Give an artificial finger its grip. The last 21 mm of each finger is a hard plastic core that needs a soft, grippy skin, replaceable by hand when it wears.

Measure from the step where the core begins, x toward the tip. The step's outline is an oval 14 mm wide and 13.1 mm high, and the skin should finish flush with it. The core's neck is 9.8 x 8.9 mm for the first 2 mm. It swells to about 10.6 x 9.5 mm at x = 6, then tapers to a rounded end at x = 19.7. In height it tapers almost wholly from the finger's back: the palm side stays nearly straight up to the rounding.

A pinch presses with about 10 N and drags along the surface, so the skin may not creep off. Hands get wet, greasy and cold. All four fingers use the same piece: 600 a year.

It must grip, stretch over a swelling and come off again by hand, so I choose silicone, pressed in a small mould. The yearly 600 pieces are all alike, which justifies that one tool.

The skin is a closed cap, 21 mm long. Over most of the core it is 1.3 mm thick: soft enough to settle round an object, without letting it roll about. At the rim it thickens inward to 2.1 mm and fills the neck. To slide off, this lip would have to stretch by 0.6 to 0.8 mm across to pass the swelling. A deliberate peel will do that. The same stretch frees the cap from the mould's core.

But without glue a drag could do it too, once grease or soapy water gets under the skin. Stretched by 8%, the lip pulls tight with only about 1 N (2 MPa on some 6 mm²), and the swelling rises by just 0.4 mm a side over 4 mm. At a greasy friction of 0.1 the lip then holds 2π x 1 N x (0.1 + 0.1) = 1.3 N, and the 10 N pinch adds 1 N: 2.3 N in all. The same pinch drags with 5 N where the outside grips at a friction of 0.5. So the lip alone would miss the need by more than half. I therefore have each cap fitted with a 2 mm wide band of silicone adhesive all round the clean neck: about 60 mm², which at a modest 0.2 MPa holds 12 N, more than twice the drag. It keeps water out and still lets a worn cap be peeled off by hand. The old adhesive is then rubbed off the neck, and the new band cures for a day before the finger grips again. The band is a thin film, so the model below shows the cap alone.

Outside, the rim matches the step at 14 x 13.1 mm, so there is no edge to catch, and the far end closes in a dome.

The part in CadQuery (millimetres):

```python
"""Finger pad."""

import math
import cadquery as cq

PAD_L, PAD_WALL, PAD_BEAD = 21, 1.3, 0.4
PAD = ((0, -6.9, 6.2, 7, 2.5), (7, -6.9, 5.2, 6.6, 2.3), (PAD_L, -6.6, 2, 5, 2.1))
PAD_DOME = 8


def section(x, y0, y1, half, n):
    """A full oval across X at x. n: 2 an ellipse, 3 full, 6 nearly square."""
    y, edges = (y0 + y1) / 2, []
    turns = [k * math.pi / 400 for k in range(401)]
    rise = [math.sin(t) ** (2 / n) if 0 < k < 400 else 0 for k, t in enumerate(turns)]
    flat = [(y + (y1 - y) * math.copysign(abs(math.cos(t)) ** (2 / n), math.cos(t)), half * r) for t, r in zip(turns, rise)]
    run = [0]
    for a, b in zip(flat, flat[1:]):
        run.append(run[-1] + math.dist(a, b))
    knots = [flat[0]]
    for k in range(1, 12):
        s = run[-1] * k / 12
        i = next(i for i in range(400) if run[i + 1] > s)
        t = (s - run[i]) / (run[i + 1] - run[i])
        knots.append([a + (b - a) * t for a, b in zip(flat[i], flat[i + 1])])
    knots.append(flat[-1])
    for side in (1, -1):
        ways = [cq.Vector(0, 0, way * side * run[-1] / 12) for way in (1, -1)]
        points = [cq.Vector(x, v, side * w) for v, w in knots]
        edges.append(cq.Edge.makeSpline(points, tangents=ways, parameters=list(range(13)), scale=False))
    return cq.Wire.assembleEdges(edges)


def even(rows, count):
    """Rows at even steps, on curves that pass through the given ones and never overshoot them."""
    steps = [math.hypot(b[0] - a[0], max(abs(v - u) for u, v in zip(a[1:4], b[1:4]))) for a, b in zip(rows, rows[1:])]
    rates = [[(v - u) / h for u, v in zip(a, b)] for a, b, h in zip(rows, rows[1:], steps)]
    slopes = [rates[0], *([2 * p * q / (p + q) if p * q > 0 else 0 for p, q in zip(a, b)] for a, b in zip(rates, rates[1:])), rates[-1]]
    out = []
    for i in range(count):
        s, k = i * sum(steps) / (count - 1), 0
        while k < len(steps) - 1 and s > steps[k]:
            s, k = s - steps[k], k + 1
        t, h = s / steps[k], steps[k]
        out.append([(1 + 2 * t) * (1 - t) ** 2 * a + t * (1 - t) ** 2 * h * p + t * t * (3 - 2 * t) * b + t * t * (t - 1) * h * q
                    for a, b, p, q in zip(rows[k], rows[k + 1], slopes[k], slopes[k + 1])])
    return out


def body(rows, wall=0, dome=0, count=12):
    """A smooth solid along X through rows, less a wall. A dome of that depth closes its far end; the room inside runs past open ends."""
    rows = [[x, y0 + wall, y1 - wall, half - wall, n] for x, y0, y1, half, n in rows]
    if wall:
        rows[0][0] -= 1
        rows[-1][0] += -wall if dome else 1
    if dome:
        fine, depth = even(rows, 400), dome - wall
        rows = []
        for x, y0, y1, half, n in fine:
            y, f = (y0 + y1) / 2, math.sqrt(max(1 - (max(x - fine[-1][0] + depth, 0) / depth) ** 2, 0.01))
            rows.append([x, y + (y0 - y) * f, y + (y1 - y) * f, half * f, n])
    return cq.Workplane(obj=cq.Solid.makeLoft([section(*row) for row in even(rows, count)]))


def pad_skin():
    return body(PAD, dome=PAD_DOME, count=16)


def pad_core():
    """The tip inside the pad: waisted behind the rim, so that the pad snaps over it."""
    (x, y0, y1, half, n), ahead, end = PAD
    return body(((x, y0 + 2 * PAD_BEAD, y1 - 2 * PAD_BEAD, half - 2 * PAD_BEAD, n), (2, y0 + 2 * PAD_BEAD, y1 - 2 * PAD_BEAD, half - 2 * PAD_BEAD, n),
                 (6, *ahead[1:]), end), PAD_WALL, PAD_DOME, 18)


# fitted with a band of silicone adhesive, 2 wide, round the core's neck
pad = pad_skin().cut(pad_core())

result = pad
```
